Close the rear air chamber of a small two-barrel valve, for good and airtight. The chamber sees 30 kPa of suction or pressure.

The block is black acetal. Measure x rearward along the upper barrel's axis, from the upper trigger's face. The lower barrel is parallel, 20.5 mm below. The chamber is a slot round both axes, 6.4 mm wide with round ends. Its mouth has a rebate 8.2 mm wide and 1 mm deep. The rebate's floor is slanted: it crosses the upper axis at x = 51.5 and the lower at x = 56.5.

Two valve stems with 3.3 mm heads slide on these axes. At full stroke the heads reach x = 52.1 and 57.1, past the rebate's floor, and must not touch anything. The grip's rear wall is close behind: its inside crosses the upper axis at about x = 54.6 and the lower at about x = 60.4. The cap must not touch it. 20,000 a year.

The heads come 0.6 mm past the ledge, so a flat plate would be struck. Deepening the whole chamber would add air that makes the metering sluggish. The cap instead has two local dimples, 4.1 mm wide, whose floors clear the heads by 0.4 mm at full stroke. Behind each the wall is 1.1 mm.

The cap is moulded in natural acetal because the block is black acetal. A laser shines through the pale cap and melts the dark ledge under it, which gives a continuous seal with no glue near the stems. The ledge is 0.9 mm wide all round.

Suction on the chamber's 163 mm² is 163 × 0.03 = 5 N, little for a plate 1.4 mm thick along x. The plate has 0.15 mm of play across its width and stands 0.4 mm out of the rebate.

The mould parts in the slant of the plate and opens along the dimples, without slides.

The part in build123d (millimetres):

```python
"""Valve cap. Of natural acetal, which a laser shines through to weld it to the black block's ledge. Two dimples clear the stems' heads."""

from build123d import *

DOWN = (Align.CENTER, Align.CENTER, Align.MAX)
TRIGGER_X, TRIGGER_Z, STAGGER, TRIGGER_PITCH = 52, 110.5, 5, 20.5
TRIGGERS = [(TRIGGER_X, TRIGGER_Z), (TRIGGER_X + STAGGER, TRIGGER_Z - TRIGGER_PITCH)]
STROKE = 10  # until the upper trigger is nearly flush with the grip
BLOCK_END = 52.5
CAP_D = 8.2
CAP_T = 1.4
VENT_RING = 29.6
RING_SEAT_W = 1.4
NOSE_RING = VENT_RING + STROKE
GLAND_FLOOR = 1.2
GLAND_SEATS = (VENT_RING - RING_SEAT_W / 2, NOSE_RING + RING_SEAT_W / 2)
STEM_HEAD_D = 3.3
STEM_HEAD = GLAND_SEATS[1] + GLAND_FLOOR
STEM_END = STEM_HEAD + 0.6
BARRELS = [Pos(x - TRIGGER_X, 0, z - TRIGGER_Z) * Rot(0, 90, 0) for x, z in TRIGGERS]


def slanted(x):
    """The plane through both barrels at that length."""
    return Plane((x + STAGGER / 2, 0, -TRIGGER_PITCH / 2), (-STAGGER, 0, TRIGGER_PITCH), (TRIGGER_PITCH, 0, STAGGER))


def across_barrels(d, start, end):
    """A slot round both barrels, with slanted ends."""
    with BuildPart() as slot:
        with BuildSketch(Plane.YZ.offset(30)):
            with Locations((0, -TRIGGER_PITCH / 2)):
                SlotCenterToCenter(TRIGGER_PITCH, d, 90)
        extrude(amount=40)
        split(bisect_by=slanted(start))
        split(bisect_by=slanted(end), keep=Keep.BOTTOM)
    return slot.part


inside, floor = BLOCK_END - 1, STEM_END + STROKE + 0.4
plate = across_barrels(CAP_D - 0.15, inside, inside + CAP_T)
with BuildPart() as cap:
    with Locations(*[at * Pos(0, 0, floor + 1.1) for at in BARRELS]):
        Cylinder(STEM_HEAD_D / 2 + 1.5, 3, align=DOWN)
    split(bisect_by=slanted(inside + CAP_T / 2))
    add(plate)
    with Locations(*[at * Pos(0, 0, floor) for at in BARRELS]):
        Cylinder(STEM_HEAD_D / 2 + 0.4, 3, align=DOWN, mode=Mode.SUBTRACT)

result = cap.part
```
